- Purpose: calm the liquid in a spherical propellant tank while the vehicle tilts and moves sideways.
- The tank is aluminium, 325.24 mm in inside radius, and made of two halves. The part goes into the lower half before the tank is closed.
- Its underside lies 60 mm below the tank's centre, a level that the surface passes during flight.
- The liquid must drain past it completely, and the middle of the tank must stay open.
- Load: a sideways acceleration of 1.3 m/s² puts about 0.5 kPa across it.
- The part is welded to the tank's wall. The tank is then quenched and aged to T6 as a whole, proved at 36 bar and used at 24 bar. Where spinning has thinned the wall, it bears 176 MPa in the proof and 117 MPa in use.
- Liquids: oxygen at −183 °C in one tank, isopropyl alcohol in the other.
- Two a year, one for each tank.

Sloshing liquid moves most along the wall, so a flat ring there is enough. At 60 mm below the centre the tank's inside radius is √(325.24² − 60²) = 319.7 mm, and that is the ring's outer edge. The inner edge is at 280 mm, which leaves a 560 mm opening and a ring about 40 mm wide.

The liquid hardly loads it: 0.5 kPa on a 40 mm ledge bends 1.52 mm sheet with about 1 MPa. The tank's pressure asks far more, as the ring stretches with the wall: by up to 117 × 0.67 / 69 000 = 0.11 % at 24 bar, which is about 80 MPa, and by 0.17 % in the proof. The tank's heat treatment leaves 5052 soft, with a yield of about 90 MPa, so the ring yields a little round its holes, and all round in the proof. It bears that, because the wall limits the ring's stretch to those 0.17 %. At the edges of the holes, which treble the stress until the metal yields at about 100 MPa, Neuber's rule makes it (3 × 0.0017)² × 69 000 / 100 = 1.8 %, and soft 5052 stretches by some 20 % before it breaks. The thickness is there so that the edge can be welded to the tank wall. 5052 welds well and stays tough in liquid oxygen.

A flat ledge would hold back a puddle, so twelve 16 mm drain holes sit on a 300 mm radius. The whole part is one laser-cut outline with no bends.

The part in build123d (millimetres):

```python
"""Slosh baffle. Its underside is z = 0, which lies 60 mm below the tank's centre."""

import math
from build123d import *

def sin(angle):
    return math.sin(math.radians(angle))


def cos(angle):
    return math.cos(math.radians(angle))


def circle_of(r, count, start=0.0):
    return [(r * cos(start + k * 360 / count), r * sin(start + k * 360 / count)) for k in range(count)]


TANK_R = 330
TANK_WALL = 4.76
BAFFLE_T, BAFFLE_DROP, BAFFLE_R = 1.52, 60, 280


def holes(points, d):
    with Locations(*points):
        Circle(d / 2, mode=Mode.SUBTRACT)


with BuildPart() as baffle:
    with BuildSketch():
        Circle(math.sqrt((TANK_R - TANK_WALL) ** 2 - BAFFLE_DROP**2))
        Circle(BAFFLE_R, mode=Mode.SUBTRACT)
        holes(circle_of(BAFFLE_R + 20, 12), 16)  # drain holes
    extrude(amount=BAFFLE_T)

result = baffle.part
```
